Leads and a vacuum tube run up through the hollow shaft of a drive that spins at 3,000 rpm. Design the part that keeps them off it.

Heights are from the outer face of the motor cap, which stands still:
- The cap has a 17 mm hole, and from 5 to 6.5 mm a recess of 36.2 mm diameter. The encoder's flat face, with a 33 mm hole, closes the recess at 6.5 mm.
- The spinning bore is 19 mm in diameter, from 10.5 to 88 mm. Screw heads spin with it just below, from 7.5 to 10.5 mm, on a ring from 20 to 31 mm in diameter.
- Above it a plate with a 26 mm hole turns slowly, from 87 to 93 mm.

Two leads of 4 mm and a 3 mm tube pass through. One lead is threaded with its plug on, 11.5 x 5.5 mm in section. The leads flex where they leave at the top. Dry, clean air; 200 a year.

This has to be a thin tube that is held at one end and stands still inside a spinning one. The plug's diagonal is 12.8 mm, so the bore is 14 mm. The outside is 16.9 mm: it slips through the cap's 17 mm hole and leaves 1 mm all round in the spinning bore. That makes the wall 1.45 mm.

A collar of 36 mm diameter, 1.5 mm thick, fills the cap's recess, and the encoder's face keeps it there, 1 mm below the spinning screw heads. No screw is needed. The collar must be no thicker than the recess is deep, or it lifts the encoder, so it may sit a little loose: 0.1 mm of play lets the tube's top lean by 0.24 mm, which the 1 mm gap allows.

The tube is 93 mm long, so it ends level with the top of the slowly turning plate and the leads touch neither moving part on the way. Both mouths have a 0.9 mm chamfer, because the leads flex over the upper one.

Acetal is kind to the leads' jackets and cuts cleanly. The liner is turned from rod against the tailstock, which steadies the slender length, and drilled through last.

CAD program (CadQuery, mm):

```python
"""Cable liner."""

import cadquery as cq

OUTPUT_Z = 20
HOUSING_L = 62
CAP_T = 5
CAP_SPIGOT = 1.5
SHAFT_D = 17
LINER_COLLAR_D = 36

LINER_L = CAP_T + HOUSING_L + OUTPUT_Z + 6
LINER_BORE, LINER_D = 14, SHAFT_D - 0.1

collar = (
    cq.Workplane("XY", origin=(0, 0, CAP_T))
    .circle(LINER_COLLAR_D / 2)
    .extrude(CAP_SPIGOT)
    .faces("<Z").edges().chamfer(0.2)
)

result = (
    cq.Workplane("XY")
    .circle(LINER_D / 2)
    .extrude(LINER_L)
    .faces(">Z").edges().chamfer(0.3)
    .faces("<Z").edges().chamfer(0.2)
    .union(collar)
    .faces(">Z").workplane(origin=(0, 0, LINER_L))
    .hole(LINER_BORE)
    .faces("<Z or >Z").edges(cq.selectors.RadiusNthSelector(0)).chamfer(0.9)
)
```
